- Carries the switches behind a pocket in the front cover of a driverless carrier, and stays on the chassis when that cover comes off.
- Datum: middle of the pocket's back, seen from outside; x right, y up.
- Pocket: 116 × 56 mm inside, framed by a tube 120 × 60 outside that ends at this plane.
- To fit: a 16 mm socket at x −40, and 22 mm switches at x −4 and 32, all at y 0. Each has a 0.8 mm flat at the top of its thread and a ring nut behind.
- The cover is locked here by an M4 screw at x 51, y −21, driven from outside.
- Chassis floor: top at y −78, with M4 threads 13 mm behind the plane at x −58 and 58.
- A hand may press with 100 N.
- 200 a year.

The panel must stand on the floor by itself, so it is an angle: an upright face and a 20 mm foot turned back, with two 4.5 mm holes over the floor's threads. One bend in laser-cut DC01 makes it.

The face is 128 mm wide and rises to y 34. It overlaps the pocket's frame by 4 mm all round at the sides and top, so no gap shows when the cover is on.

A press of 100 N acts 78 mm above the foot: 7.8 N m on 128 × 3²/6 = 192 mm³ is 41 MPa, so 3 mm is enough.

The switch holes have 0.2 mm of play and a flat at the top, which keeps each switch from turning when its nut is tightened. For the cover's screw there is a 5.4 mm hole that takes a clinch nut, since nobody can hold a loose nut behind the closed cover.

The model, in CadQuery:

```python
"""Right panel."""

import math

import cadquery as cq

SIDES = (-1, 1)  # left, right
CLEAR = {3: 3.4, 4: 4.5, 5: 5.5, 6: 6.6, 8: 9}
CLINCH = {3: (4.2, 6.3, 1.5), 4: (5.4, 7.9, 2), 5: (6.4, 8.7, 2), 6: (8.7, 11, 4)}  # self-clinching nuts: hole, body, height
FLOOR_TOP = 50
POCKET_Z = 128
COLLAR = (120, 60, 16)
COLLAR_WALL = 2
POCKET_LUG = 14
PANEL_W = 128
PANEL_OVER = 34
PANEL_T = 3
PANEL_FLANGE = 20
PANEL_SCREW_IN = 13
PANEL_SCREW_EDGE = 6
PENDANT_AT, POWER_AT, RELEASE_AT = (-40, 0), (-4, 0), (32, 0)
BUTTON_FLAT, BUTTON_PLAY = 0.8, 0.2  # a flat keeps each button from turning

POCKET = (COLLAR[0] - 2 * COLLAR_WALL, COLLAR[1] - 2 * COLLAR_WALL)
PANEL_FOOT = FLOOR_TOP - POCKET_Z


def lug_spot(pocket, side):
    """In a pocket's lower corner, toward the vehicle's middle."""
    return side * (pocket[0] - POCKET_LUG) / 2, (POCKET_LUG - pocket[1]) / 2


def flange_holes(width):
    return [(end * (width / 2 - PANEL_SCREW_EDGE), -PANEL_SCREW_IN) for end in SIDES]


width = PANEL_W
lug_at = lug_spot(POCKET, 1)
holes = [(PENDANT_AT, 16), (POWER_AT, 22), (RELEASE_AT, 22)]

panel = (
    cq.Workplane("YZ")
    .polyline([
        (PANEL_OVER, 0),
        (PANEL_FOOT, 0),
        (PANEL_FOOT, -PANEL_FLANGE),
        (PANEL_FOOT + PANEL_T, -PANEL_FLANGE),
        (PANEL_FOOT + PANEL_T, -PANEL_T),
        (PANEL_OVER, -PANEL_T),
    ])
    .close()
    .extrude(width / 2, both=True)
)
panel = panel.edges(cq.selectors.NearestToPointSelector((0, PANEL_FOOT + PANEL_T, -PANEL_T))).fillet(PANEL_T)
panel = panel.edges(cq.selectors.NearestToPointSelector((0, PANEL_FOOT, 0))).fillet(2 * PANEL_T)

for (x, y), d in holes:
    radius = (d + BUTTON_PLAY) / 2
    flat = radius - BUTTON_FLAT
    half = math.sqrt(radius**2 - flat**2)
    button = (
        cq.Workplane("XY")
        .moveTo(x - half, y + flat)
        .threePointArc((x, y - radius), (x + half, y + flat))
        .close()
        .extrude(-PANEL_T)
    )
    panel = panel.cut(button)

panel = panel.cut(cq.Workplane("XY").center(*lug_at).circle(CLINCH[4][0] / 2).extrude(-PANEL_T))

panel = panel.cut(
    cq.Workplane("XZ", origin=(0, PANEL_FOOT, 0))
    .pushPoints(flange_holes(width))
    .circle(CLEAR[4] / 2)
    .extrude(-PANEL_T)
)

result = panel
```
